- Job: a rib across the upper hull of an underwater vehicle. It holds the front of a 3.5 kg multibeam sonar and supports the skins.
- Datum: hull axis, u to port, v up, in mm.
- Sonar: lies against the aft face, from u = 10 to 74 and v = -5 to 167; two M6 threads, 14 deep, at (42, 20) and (42, 145). Beside it a foam float of radius 166 lies against the same face.
- Rails: two, 6 thick, inner faces at u = ±55, top edges at v = -83. Each has screw holes at v = -123 and -141 for 4.8 tapping screws.
- Skins: inner radius 167, one 4.8 tapping screw a side, 165 degrees from the top.
- Top: the skins are open here from u = -59 to 82, so a lug can stand out of them. The vehicle, 215 kg, is lifted by an eye of its own, not by this rib.
- Ahead: a Doppler log looks up. Its aft beam, 54 across about u = 0, leans 30 degrees aft, and its lower edge crosses the rib's forward face at v = 179. Nothing may stand in it.
- Two M6 tie rods pass at (±137, -33).
- Cables of 8 and 6, with plugs 21 across, pass at (-75, 62). Keep a way 50 wide open between the rails below v = -125.
- Flooded with sea water; stored at -20 °C.
- Two a year.

The sonar puts only about 34 N on the rib, but the rib needs many screw places in its face and rim. HDPE plate, 15 thick, takes tapping screws directly, doesn't corrode and is milled flat, with the edge holes drilled in a jig.

The disc has the skins' radius of 167. Below v = -83 it narrows to a 110 tongue between the rails, and its shoulders stand on their edges. A 7 mm relief in each corner lies in the tongue, so the whole 6 mm of rail edge bears.

The sonar's screws sit in counterbores 13 across and 8 deep. That leaves 7 under the washer, so an M6 x 20 reaches about 11 into the sonar. A 32 hole passes the 21 plugs, and a notch 52 wide keeps the cable way open. The pilots in the tongue are 23 deep and stop 6 short of that notch. The top edge is a plain arc, though the skins are open there. In a lug 40 across at (8, 156), a 10 hole would span v = 151 to 161, where the sonar and the float close it from behind. For the hole to clear the sonar's top, the lug would have to reach v = 192, which is 13 into the Doppler log's beam. The job needs no lug, and the plain edge, at v = 167, stays 12 below the beam.

The part in CadQuery (millimetres):

```python
"""Sonar bulkhead."""

import math
import cadquery as cq

HULL_R = 170
SKIN = 3
SKIN_SCREW_ROLL = 165
FOOT_W = 110
RAIL_DEEP = -83
RIB_SCREWS_V = (-123, -141)
ROD_U, ROD_V = 137, -33
BULKHEAD_T = 15
RIB_NOTCH_W, RIB_NOTCH_V = 52, -122
TONGUE_RELIEF_D = 7  # it lies in the tongue, so that the whole shoulder bears on the rail
LOW_DUCT = (-75, 62)
DUCT_D = 32
SONAR_SCREWS = ((42, 20), (42, 145))
PILOT = {3.5: 2.6, 4.8: 3.6}


def sin(a):
    return math.sin(math.radians(a))


def cos(a):
    return math.cos(math.radians(a))


ROD_PLACES = [(-ROD_U, ROD_V), (ROD_U, ROD_V)]


def bore(at, along, d, depth):
    return cq.Workplane(cq.Plane(at, (0, 0, 1), along)).circle(d / 2).extrude(depth)


def rib_bores(t, skin_roll):
    """Pilot holes in the tongue, and in the rim for the skins."""
    r = HULL_R - SKIN
    bores = [bore((k * FOOT_W / 2, v, t / 2), (-k, 0, 0), PILOT[4.8], 23) for k in (-1, 1) for v in RIB_SCREWS_V]
    bores += [
        bore((k * r * sin(skin_roll), r * cos(skin_roll), t / 2), (-k * sin(skin_roll), -cos(skin_roll), 0), PILOT[4.8], 15)
        for k in (-1, 1)
    ]
    return bores


def rib_blank(r, t):
    """A disc whose tongue stands between the rails, with a notch for the cables."""
    blank = cq.Workplane("XY").circle(r).extrude(t)
    for k in (-1, 1):
        side = k * FOOT_W / 2
        shoulder = (
            cq.Workplane("XY")
            .moveTo(side, RAIL_DEEP)
            .threePointArc(
                (side - k * TONGUE_RELIEF_D / 2, RAIL_DEEP - TONGUE_RELIEF_D / 2),
                (side, RAIL_DEEP - TONGUE_RELIEF_D),
            )
            .lineTo(side, -HULL_R)
            .lineTo(k * HULL_R, -HULL_R)
            .lineTo(k * HULL_R, RAIL_DEEP)
            .close()
            .extrude(t)
        )
        blank = blank.cut(shoulder)
    notch = (
        cq.Workplane("XY")
        .center(0, (RIB_NOTCH_V - 2 * HULL_R) / 2)
        .rect(RIB_NOTCH_W, RIB_NOTCH_V + 2 * HULL_R)
        .extrude(t)
        .edges("|Z")
        .fillet(8)
    )
    return blank.cut(notch)


plate = (
    rib_blank(HULL_R - SKIN, BULKHEAD_T)
    .faces(">Z")
    .workplane(origin=(0, 0, 0))
    .tag("face")
    .pushPoints([LOW_DUCT])
    .hole(DUCT_D)
    .workplaneFromTagged("face")
    .pushPoints(ROD_PLACES)
    .hole(6.6)
    .workplaneFromTagged("face")
    .pushPoints(SONAR_SCREWS)
    .cboreHole(6.6, 13, 8)
)

for cutter in rib_bores(BULKHEAD_T, SKIN_SCREW_ROLL):
    plate = plate.cut(cutter)

result = plate
```
